This housing joins the last two joints of a robot arm, 1,000 a year. Datum is where their axes cross: pitch along y, tool roll along z.

- The pitch joint seats at y = 68, facing +y, and the roll joint at z = −39, facing down. Each has a Ø70 flange, a Ø56.9 pilot and eight M3 screws on Ø64 that reach 7.5 deep, with a 3 mm pin among them. Holes start 12.5° from +z toward +x for pitch, and 22.5° from −y toward −x for roll. The pins sit at 80° and 45°.
- The forearm's hub, Ø78, ends at y = 59, and its Ø71 bore passes over our end. A rubber ring on Ø70 fills y = 54 to 58.6, and so stays 0.4 clear of the hub.
- The tool head, Ø84, begins at z = −57.
- To set a joint's zero, a key drops into two notches that face each other, 2 wide and 2.5 deep. Hub and tool head have theirs in the rim at +x; ours are at +x too, in the faces at y = 54 and z = −56.5.
- Cable coils about Ø65 go in from above, under a removable cap.

Peak torque is 19 N·m, with 5 kg carried 140 mm from the pitch axis. People touch it; indoors.

Two hollow barrels that meet at right angles suit a casting with one T-shaped sand core. Gravity die casting in A356 gives that at 1,000 a year, and the seats are then machined from three sides.

The main barrel is Ø84, flush with the tool head, with 4 mm walls. A 9 mm collar inside it takes the roll joint's screws, and the Ø70.5 bore below hides most of the reducer.

The side stub is Ø78 to match the hub, and narrows to a Ø70 nose between y = 54 and 68. Its Ø57 bore leaves 10.5 mm of wall in the stub. Torque doesn't ask for that: 19 N·m gives about 0.3 MPa there. It follows from the pilot inside and the hub's diameter outside. In the nose the M3 threads on Ø64 keep 1.5 mm of metal outside them. An R6 fillet joins stub and barrel.

The top opens to Ø71 for the coils. Round it stands a Ø77 lip for a snap cap; the neck under the lip is 2.25 thick.

The model, in FreeCAD:

```python
"""Wrist housing."""

import math
import FreeCAD as App
import Part
from FreeCAD import Vector

WALL = 4
HUB_R, WRIST_R = 39, 42
STUB_FACE = 54
LEAD_IN = 0.5
ZERO_WIDTH, ZERO_DEPTH = 2, 2.5  # at a joint's zero a key drops into a notch of each of its two links
SNAP_GROOVE = 0.75
WRIST_BOTTOM, WRIST_TOP, STUB_FILLET = -56.5, 59, 6
J5_MOUNT, J6_MOUNT = 74, -45
CAP_NECK_R, CAP_NECK, CAP_GROOVE, TOP_BORE_R, TOP_BORE_DEPTH = 38.5, 3, 1.8, 35.5, 4
PITCH = 0.5
PLATE, FLANGE = 2.5, 3.5
RING_R, RING_SCREW_R, SCREW, SCREWS = 35, 32, 3, 8
PILOT_R, COLLAR = 28.5, 9
SHOULDER = -PLATE - FLANGE  # where the cartridge sits in its link
CLOCK_PIN = 3
X, Y, Z = Vector(1, 0, 0), Vector(0, 1, 0), Vector(0, 0, 1)


def frame(origin, z_dir, x_dir):
    return App.Placement(origin, App.Rotation(x_dir, z_dir.cross(x_dir), z_dir, "ZXY"))


J5_CLOCK = 35  # turns its board's sockets clear of J6's board
J5_SEAT = frame(Vector(0, J5_MOUNT, 0), Y, Z) * App.Placement(Vector(), App.Rotation(Z, J5_CLOCK))
J6_SEAT = frame(Vector(0, 0, J6_MOUNT), -Z, -Y)
POINT = math.tan(math.radians(20))  # a 140 degree drill's point, for each mm of radius
PROUD = 0.1  # a cutting body stands so far out of the face that it opens


def placed(shape, place):
    return shape.transformed(place.toMatrix())


def spun(points):
    """The solid of an outline of (r, z) points turned about z."""
    corners = [Vector(r, 0, z) for r, z in points]
    outline = Part.makePolygon(corners + corners[:1])
    return Part.Face(outline).revolve(Vector(), Z, 360)


def circle(r, z, angles):
    """Places on a circle, looking up the axis."""
    return [
        App.Placement(Vector(), App.Rotation(Z, angle)) * App.Placement(Vector(r, 0, z), App.Rotation())
        for angle in angles
    ]


def socket_holes(seat, blind=False):
    """The cutting bodies of a cartridge's screw holes and of its clock pin's hole."""
    pitch = 360 / SCREWS
    r = SCREW / 2
    if blind:
        core = r - PITCH / 2
        depth = COLLAR + 2.5
        screw = spun([
            (0, PROUD), (r, PROUD), (r, -COLLAR), (core, -COLLAR),
            (core, -depth), (0, -depth - core * POINT),
        ])
    else:
        screw = Part.makeCylinder(r, COLLAR + 2 * PROUD, Vector(0, 0, -COLLAR - PROUD))
    pin_r = CLOCK_PIN / 2
    pin = spun([(0, PROUD), (pin_r, PROUD), (pin_r, -5), (0, -5 - pin_r * POINT)])
    screw_angles = [pitch * (k + 0.5) for k in range(SCREWS)]
    holes = [placed(screw, seat * spot) for spot in circle(RING_SCREW_R, SHOULDER, screw_angles)]
    holes += [placed(pin, seat * spot) for spot in circle(RING_SCREW_R, SHOULDER, [pitch])]
    return holes


def zero_notch(face, r):
    """The cutting body of a notch: face looks out of the link, with x outward to the rim at r."""
    half = ZERO_WIDTH / 2
    sides = Part.makePolygon([
        Vector(0, half, PROUD), Vector(ZERO_DEPTH, half, PROUD),
        Vector(ZERO_DEPTH, -half, PROUD), Vector(0, -half, PROUD),
    ])
    end = Part.Arc(Vector(0, -half, PROUD), Vector(-half, 0, PROUD), Vector(0, half, PROUD)).toShape()
    notch = Part.Face(Part.Wire(sides.Edges + [end])).extrude(Vector(0, 0, -ZERO_DEPTH - PROUD))
    return placed(notch, face * App.Placement(Vector(r - ZERO_DEPTH + half, 0, 0), App.Rotation()))


ALONG_Y = frame(Vector(0, 0, 0), Y, X)
NOSE_END = J5_MOUNT + SHOULDER
WRIST_COLLAR_TOP = J6_MOUNT - SHOULDER + COLLAR


def wrist_body():
    barrel = Part.makeCylinder(WRIST_R, WRIST_TOP - WRIST_BOTTOM, Vector(0, 0, WRIST_BOTTOM))
    stub = placed(Part.makeCylinder(HUB_R, STUB_FACE), ALONG_Y)
    body = barrel.fuse(stub)
    seam = [e for e in body.Edges if isinstance(e.Curve, Part.BSplineCurve)]
    body = body.makeFillet(STUB_FILLET, seam)
    nose = spun([
        (0, STUB_FACE), (RING_R, STUB_FACE), (RING_R, NOSE_END - LEAD_IN),
        (RING_R - LEAD_IN, NOSE_END), (0, NOSE_END),
    ])
    return body.fuse(placed(nose, ALONG_Y))


def wrist_room():
    r = WRIST_R - WALL
    return spun([
        (0, WRIST_COLLAR_TOP), (r - 2, WRIST_COLLAR_TOP), (r, WRIST_COLLAR_TOP + 2),
        (r, WRIST_TOP - TOP_BORE_DEPTH - 4), (TOP_BORE_R, WRIST_TOP - TOP_BORE_DEPTH),
        (TOP_BORE_R, WRIST_TOP + CAP_NECK), (0, WRIST_TOP + CAP_NECK),
    ])


def wrist_socket():
    """The bores that take a cartridge, from the link's face at mouth."""
    mouth = J6_MOUNT - WRIST_BOTTOM
    r = RING_R + 0.25
    return spun([
        (0, mouth), (r + LEAD_IN, mouth), (r, mouth - LEAD_IN), (r, SHOULDER),
        (PILOT_R + LEAD_IN, SHOULDER), (PILOT_R, SHOULDER - LEAD_IN),
        (PILOT_R, SHOULDER - COLLAR), (0, SHOULDER - COLLAR),
    ])


def stub_bore():
    r = PILOT_R
    return spun([
        (0, NOSE_END), (r + LEAD_IN, NOSE_END), (r, NOSE_END - LEAD_IN),
        (r, WRIST_R / 2), (0, WRIST_R / 2),
    ])


def cap_neck():
    """The lip that the cap snaps over."""
    root, lip, top = CAP_NECK_R - SNAP_GROOVE, WRIST_TOP + CAP_GROOVE, WRIST_TOP + CAP_NECK
    return spun([
        (0, WRIST_TOP), (root, WRIST_TOP), (root, lip), (CAP_NECK_R, lip),
        (CAP_NECK_R, top - LEAD_IN), (CAP_NECK_R - LEAD_IN, top), (0, top),
    ])


part = wrist_body().fuse(cap_neck())
part = part.cut(wrist_room())
part = part.cut(placed(wrist_socket(), J6_SEAT))
part = part.cut(placed(stub_bore(), ALONG_Y))
for hole in socket_holes(J5_SEAT, blind=True) + socket_holes(J6_SEAT):
    part = part.cut(hole)
part = part.cut(zero_notch(frame(Vector(0, STUB_FACE, 0), Y, X), HUB_R))
part = part.cut(zero_notch(frame(Vector(0, 0, WRIST_BOTTOM), -Z, X), WRIST_R))

result = part.removeSplitter()
Part.show(result)
```
